A ball slide 45 mm high and 12.7 mm deep has to be fixed to the front post of a 19-inch rack, on the left and on the right, 40,000 times a year in all. Measured from the slide's flat back and mid-height, the post has two M6 fixings 13.35 mm outboard and 22.2 mm above and below, its inner edge is 5.8 mm outboard, and the rack allows 22.1 mm outboard and 88.9 mm of height at the post face. The slide has M5 threads in its back at mid-height, 27, 65 and 120 mm from its front end; that end must be adjustable from 10 mm ahead of the post face to 65 mm behind it with at least two screws holding, while the post end carries about 180 N downward.

Between the slide's back and the post's edge there is 5.8 mm. A 2 mm web and a 3.1 mm screw head use 5.1 of it. The bracket is DC01 steel from a progressive die, powder coated black.

One slot, 5.5 mm wide and running from 13 to 141 mm behind the ear's face, lets the slide's end move from 11.5 mm ahead to 73.5 mm behind; at that far end two screws still hold. Lips above and below leave 45.6 mm for the 45 mm slide, so the bracket keeps it level while the screws are slack.

The ear is 88 mm high, with oval holes of 10 × 7 mm for play across the rack. The web narrows between ear and lips, which keeps the two sets of folds apart. The shape is symmetric about mid-height, so turned over it serves the other side and one die is enough.

The part in FreeCAD (millimetres):

```python
"""Front bracket."""

import FreeCAD as App
import Part
from FreeCAD import Vector

RACK_W, EAR_H = 482.6, 88
RACK_HOLES_X, RACK_HOLES_Z = 465.1, 44.45
EAR_HOLE_L, EAR_HOLE_W = 10, 7
TRAY_W = 413
BRACKET_T, BRACKET_R = 2, 1
CHANNEL_H, LIP_W, LIP_START = 49.6, 11, 16
NECK = 10  # the part of the web that is as high as the ear
EAR_CORNER, CORNER = 3, 1.5
SLOT_W = 5.5
FRONT_L, FRONT_SLOTS = 155, [(13, 141)]
SLIDE_W = 12.7
SLIDE_X = TRAY_W / 2 + SLIDE_W
EAR_W = RACK_W / 2 - SLIDE_X
EAR_HOLE_X = SLIDE_X - RACK_HOLES_X / 2

X, Y, Z = Vector(1, 0, 0), Vector(0, 1, 0), Vector(0, 0, 1)


def fillet_at(shape, radius, midpoints):
    """Fillet the edges that have the given midpoints."""
    edges = [
        e for e in shape.Edges
        if any(e.CenterOfMass.distanceToPoint(Vector(*p)) < 0.001 for p in midpoints)
    ]
    return shape.makeFillet(radius, edges)


def slot_face(center, along, across, slot_l, slot_w):
    """Face of a slot with round ends, slot_l long overall."""
    a = along * ((slot_l - slot_w) / 2)
    tip = along * (slot_l / 2)
    r = across * (slot_w / 2)
    curves = [
        Part.LineSegment(center - a - r, center + a - r),
        Part.Arc(center + a - r, center + tip, center + a + r),
        Part.LineSegment(center + a + r, center - a + r),
        Part.Arc(center - a + r, center - tip, center - a - r),
    ]
    return Part.Face(Part.Wire([c.toShape() for c in curves]))


length = FRONT_L
slots = FRONT_SLOTS

top = CHANNEL_H / 2
lip_end = LIP_W - BRACKET_T
channel = Part.Face(Part.makePolygon([
    Vector(x, LIP_START, z) for x, z in [
        (lip_end, -top),
        (-BRACKET_T, -top),
        (-BRACKET_T, top),
        (lip_end, top),
        (lip_end, top - BRACKET_T),
        (0, top - BRACKET_T),
        (0, -top + BRACKET_T),
        (lip_end, -top + BRACKET_T),
        (lip_end, -top),
    ]
])).extrude(Y * (length - LIP_START))
mid_y = (LIP_START + length) / 2
channel = fillet_at(channel, BRACKET_R, [
    (0, mid_y, side * (top - BRACKET_T)) for side in (-1, 1)
])
channel = fillet_at(channel, BRACKET_R + BRACKET_T, [
    (-BRACKET_T, mid_y, side * top) for side in (-1, 1)
])
channel = fillet_at(channel, CORNER, [
    (lip_end, y, side * (top - BRACKET_T / 2))
    for y in (LIP_START, length) for side in (-1, 1)
])

ear = Part.Face(Part.makePolygon([
    Vector(x, y, -EAR_H / 2) for x, y in [
        (0, NECK),
        (0, 0),
        (-EAR_W, 0),
        (-EAR_W, BRACKET_T),
        (-BRACKET_T, BRACKET_T),
        (-BRACKET_T, NECK),
        (0, NECK),
    ]
])).extrude(Z * EAR_H)
ear = fillet_at(ear, BRACKET_R, [(-BRACKET_T, BRACKET_T, 0)])
ear = fillet_at(ear, BRACKET_R + BRACKET_T, [(0, 0, 0)])
ear = fillet_at(ear, EAR_CORNER, [
    (-EAR_W, BRACKET_T / 2, side * EAR_H / 2) for side in (-1, 1)
])

# the web is relieved between neck and lips
web_h = CHANNEL_H - 2 * (BRACKET_R + BRACKET_T)
web = Part.makeBox(
    BRACKET_T, LIP_START - NECK, web_h, Vector(-BRACKET_T, NECK, -web_h / 2)
)

part = channel.multiFuse([ear, web]).removeSplitter()
part = fillet_at(part, CORNER, [
    (-BRACKET_T / 2, NECK, side * h / 2) for h in (web_h, EAR_H) for side in (-1, 1)
])

for start, end in slots:
    center = Vector(-BRACKET_T, (start + end) / 2, 0)
    part = part.cut(slot_face(center, Y, Z, end - start, SLOT_W).extrude(X * BRACKET_T))

for z in (-RACK_HOLES_Z / 2, RACK_HOLES_Z / 2):
    center = Vector(EAR_HOLE_X, 0, z)
    part = part.cut(slot_face(center, X, Z, EAR_HOLE_L, EAR_HOLE_W).extrude(Y * BRACKET_T))

result = part
Part.show(result)
```
